- Needed: 5,000 a year, to close the lower end of a gripper's air cylinder, guide and seal its rod, and stop its piston.
- Datum: lower face, z = 0, resting on a steel head that has a 9 mm well for the rod.
- Chamber: aluminium, 18 x 41 mm with round ends. At its mouth is a seat 42.4 x 19.4 mm, 3.2 mm deep.
- Rod: 7.97 mm, on the axis, sliding 6.5 mm.
- Piston: a round boss, 15 mm outside and 9.8 mm inside, lands at z = 8.5 with up to 535 N.
- Seals to use: an O-ring 28 x 2 to the chamber, an O-ring 8 x 2 on the rod, and a steel washer 8.4 x 15 x 1.6 to keep the latter in from below.
- 8 bar from above; greased; 5 to 60 °C.

Acetal slides well on a greased steel rod and moulds to this shape in one shot. It also grows: over 41 mm it outgrows the aluminium by 0.14 mm at 60 °C, so the land is 40.8 mm long. Across, 0.1 mm of play is enough.

The outer seal's groove needs two slides in the mould, and their lines would leak. I therefore mould the land and groove with stock and mill them true to the rod's bore. The groove squeezes the stretched ring by about 20%.

The flange, 41 x 19.2 x 3 mm, is only trapped between body and head. Its ends stand 0.7 mm free, which leaves room for the gate's mark.

From below come the washer's seat, 15.1 mm across, the rod seal's gland and an 8.1 mm bore. Stock washers measure 14.57 to 15 mm outside. A plain seat, 0.08 mm tight on the largest, would leave the smallest 0.35 mm loose, and it could drop out until the plug is on the head. Three narrow crush ribs therefore reach in to a 14.4 mm circle. They grip the smallest washer by 0.17 mm on the diameter and the largest by 0.6 mm, and the seat itself clears the largest by 0.1 mm, so that only the ribs are crushed. Four pockets and a ring-shaped one on top keep the walls even. The piston's boss still lands on about 60 mm², which is 9 MPa.

The model, in build123d:

```python
"""Plug."""

import math
from build123d import *

EDGE = 0.3
BORE_L = 41
BORE_W = 18
BORE_X = (BORE_L - BORE_W) / 2
TONGUE_GAP = 19.4
LEAD = 0.5
SLIP, SNUG = 0.2, 0.1  # play of the plug in its seat, and where it is milled or guides the rod
LAND_L, LAND_W = BORE_L - SLIP, BORE_W - SNUG  # acetal outgrows the chamber's length by 0.14 at 60 C
PLUG_H, FLANGE_L, FLANGE_T, FLANGE_R = 8.5, 41, 3, 3.5
FLANGE_W = TONGUE_GAP - SLIP
GLAND = 1.65
GROOVE = 2.5
PLUG_GLAND, PLUG_GROOVE_Z = 1.55, 4.5  # 20% squeeze on the stretched plug seal
ROD_BORE = 8
WASHER_D = 15
WASHER_T = 1.6
WASHER_PLAY = 0.1  # between the seat and the largest washer
CRUSH_RIBS, CRUSH_D, CRUSH_IN = 3, 0.8, 14.4  # ribs in the seat reach in to this circle, and grip washers of 14.57 to 15
CORE_W, CORE_IN, CORE_RIB, CORE_DEPTH, CORE_R = 12, 8.7, 1.4, 6.5, 0.6  # pockets in the plug
MOAT_IN, MOAT_OUT, MOAT_DEPTH, MOAT_R = 5.3, 6.4, 2.5, 0.4  # a ring pocket evens the wall round the rod
DRAFT = 1


def tan(degrees):
    return math.tan(math.radians(degrees))


def oblong(width):
    """An outline parallel to the chamber's wall."""
    with BuildSketch(mode=Mode.PRIVATE) as outline:
        SlotCenterToCenter(2 * BORE_X, width)
    return outline.sketch


def land(stock=0.0):
    """The outline on which the plug bears in the chamber."""
    with BuildSketch(mode=Mode.PRIVATE) as outline:
        SlotOverall(LAND_L + 2 * stock, LAND_W + 2 * stock)
    return outline.sketch


def level(part, z):
    """The edges that lie flat at height z."""
    return part.edges().filter_by(lambda e: abs(e.bounding_box().min.Z - z) < 1e-4 and abs(e.bounding_box().max.Z - z) < 1e-4)


def stepped_hole(mouth, steps):
    """The room of a hole that goes in against the normal of the plane mouth; steps are (diameter, depth)."""
    with BuildPart(mode=Mode.PRIVATE) as room:
        with BuildSketch(Plane.XZ):
            Polygon((0, 0), *[(d / 2, -depth) for d, depth in steps], *([(0, -steps[-1][1])] if steps[-1][0] else []), align=None)
        revolve(axis=Axis.Z)
    return mouth.location * room.part


def sunk(sink, d, depth=0):
    """The steps of a 90 degree countersink."""
    return [(sink, depth), (d, depth + (sink - d) / 2)]


def plug_cores():
    """The washer's seat, the rod seal's gland, the rod's bore and four pockets."""
    with BuildPart(mode=Mode.PRIVATE) as cores:
        seat, gland, bore = WASHER_D + WASHER_PLAY, ROD_BORE + 2 * GLAND, ROD_BORE + SNUG
        add(stepped_hole(Plane.YX, [*sunk(seat + 2 * EDGE, seat), (seat, WASHER_T), *sunk(gland + 2 * EDGE, gland, WASHER_T), (gland, WASHER_T + GROOVE),
                                    *sunk(bore + 2 * EDGE, bore, WASHER_T + GROOVE), (bore, PLUG_H)]))
        # The crush ribs start in a point, which leads the washer in
        rib = stepped_hole(Plane.YX.offset(-EDGE), [(CRUSH_D, CRUSH_D / 2), (CRUSH_D, WASHER_T)])
        with PolarLocations((CRUSH_IN + CRUSH_D) / 2, CRUSH_RIBS):
            add(rib, mode=Mode.SUBTRACT)
        sections = []
        for z in (0, CORE_DEPTH):
            lean = z * tan(DRAFT)
            with BuildSketch(Plane.XY.offset(z), mode=Mode.PRIVATE) as pocket:
                SlotCenterToCenter(2 * BORE_X, CORE_W - 2 * lean)
                Circle(CORE_IN + lean, mode=Mode.SUBTRACT)
                with Locations((0, CORE_RIB / 2 + lean)):
                    Rectangle(BORE_L, CORE_W, align=Align.MIN, mode=Mode.INTERSECT)
                fillet(pocket.vertices().filter_by(lambda v: abs(v.X - BORE_X) > 1e-4), CORE_R)
            sections.append(pocket.sketch)
        one = loft(sections, ruled=True, mode=Mode.PRIVATE)
        pair = [one, mirror(one, Plane.XZ, mode=Mode.PRIVATE)]
        add(pair)
        mirror(pair, Plane.YZ)
    return cores.part


def plug_blank(stock=0.0):
    """The plug without its cores. The moulding has stock on the land and in the seal's groove, where the mould's slides leave their lines."""
    with BuildPart(mode=Mode.PRIVATE) as plug:
        with BuildSketch():
            RectangleRounded(FLANGE_L, FLANGE_W, FLANGE_R)
        extrude(amount=FLANGE_T)
        extrude(oblong(BORE_W - 2 * PLUG_GLAND + 2 * stock), PLUG_H)
        extrude(Pos(Z=FLANGE_T) * land(stock), PLUG_GROOVE_Z + stock - FLANGE_T)
        extrude(Pos(Z=PLUG_H) * land(stock), PLUG_GROOVE_Z + GROOVE - stock - PLUG_H)
        chamfer(level(plug, PLUG_H), LEAD + stock)
        with BuildSketch(Plane.XZ) as moat:
            with Locations(((MOAT_IN + MOAT_OUT) / 2, PLUG_H)):
                Trapezoid(MOAT_OUT - MOAT_IN, MOAT_DEPTH, 90 - DRAFT, rotation=180, align=(Align.CENTER, Align.MIN))
            fillet(moat.vertices().group_by(Axis.Y)[0], MOAT_R)
        revolve(axis=Axis.Z, mode=Mode.SUBTRACT)
    return plug.part


with BuildPart() as plug:
    add(plug_blank())
    add(plug_cores(), mode=Mode.SUBTRACT)

result = plug.part
```
